A gear shaft's centre distance has to be trimmed at assembly by 0.1 mm either way, because the castings can't hold the backlash we want. Design the piece between the shaft's end bearing and the housing.

The bearing is 12 × 28 × 8 mm, with a 0.5 mm shim behind its outer ring. Its outer face should end level with the piece. The housing has a bore of 34 mm, 8.5 mm deep. Round its mouth lies a recess 60 mm across and 2.5 mm deep, with two M5 threads on opposite sides, 23 mm from the bore's centre. The line through the threads is square to the line between the gears' centres. Nothing may stand above the recess except screw heads.

Radial load reaches 2.2 kN. It runs in oil and must stay as set. We use 2,400 a year.

Turning a bush is the simplest fine adjustment. I bore the bearing's seat 0.4 mm off the barrel's centre, toward a screw. The housing's bore must lie 0.4 mm to the other side of the shaft's nominal axis, so that the shaft stands on that axis at mid-swing. There the first degrees of swing move the shaft almost straight along the gears' line: 0.4 × sin 15° = 0.10 mm each way.

The flange is 58 mm across and 2.5 mm thick, to fit the recess. Two curved slots, 5.5 mm wide, allow the 15° each way, and the M5 screws then clamp it. The load tries to turn the bush with only 2,200 N × 0.4 mm = 0.9 N m, so friction under the two heads can hold it.

The seat is 28 mm across and 8.5 mm deep, for bearing and shim. A 2 mm lip with a 24 mm hole is left as its floor. The barrel's thinnest wall is 2.6 mm, so I choose C45 steel over aluminium. It is turned, then the offset seat and the slots are milled.

The part in CadQuery (millimetres):

```python
"""Eccentric bush."""

import math
import cadquery as cq

CLEAR = {3: 3.4, 4: 4.5, 5: 5.5, 6: 6.6, 8: 9, 10: 11, 12: 13.5, 16: 17.5}
LEAD_IN = 0.5
SHIM_T = 0.5  # as drawn; each shim is picked at assembly, from 0.2 to 0.8 in steps of 0.05


def polar(r, angle, about=(0, 0)):
    return about[0] + r * math.cos(math.radians(angle)), about[1] + r * math.sin(math.radians(angle))


ECCENTRIC, BUSH_SWING = 0.4, 15  # a bush's swing each way moves its pinion 0.1 toward the wheel or away; both bushes of a shaft are set alike

# The flange seats on z = 0 with the barrel below it; the bearing's seat lies toward +y, square to the line of the gears' centres.
SMALL_BEARING = (12, 28, 8)
BARREL, LENGTH = 34, 8
FLANGE, FLANGE_T = 58, 2.5
LIP = 24
SCREW_R = 23
EDGE = 0.3


def slot(a):
    """A curved screw slot about the angle a, through the flange."""
    start, end = a - BUSH_SWING, a + BUSH_SWING
    half = CLEAR[5] / 2
    inner, outer = SCREW_R - half, SCREW_R + half
    return (
        cq.Workplane("XY")
        .moveTo(*polar(outer, start))
        .threePointArc(polar(outer, a), polar(outer, end))
        .threePointArc(polar(half, end + 90, polar(SCREW_R, end)), polar(inner, end))
        .threePointArc(polar(inner, a), polar(inner, start))
        .threePointArc(polar(half, start - 90, polar(SCREW_R, start)), polar(outer, start))
        .close()
        .extrude(FLANGE_T)
    )


# Flange, barrel and lip
bush = (
    cq.Workplane("XY")
    .circle(FLANGE / 2)
    .extrude(FLANGE_T)
    .edges("%CIRCLE")
    .chamfer(EDGE)
    .faces("<Z")
    .workplane()
    .circle((BARREL - 0.01) / 2)
    .extrude(LENGTH)
    .faces("<Z")
    .workplane()
    .hole(LIP)
    .faces("<Z")
    .edges()
    .chamfer(EDGE)
)

# Seat for the bearing and its shim, with a lead-in
bush = (
    bush.faces(">Z")
    .workplane(origin=(0, ECCENTRIC, 0))
    .hole(SMALL_BEARING[1], SMALL_BEARING[2] + SHIM_T)
    .faces(">Z")
    .edges(cq.selectors.RadiusNthSelector(0))
    .chamfer(LEAD_IN)
)

for a in (90, 270):
    bush = bush.cut(slot(a))

result = bush
```
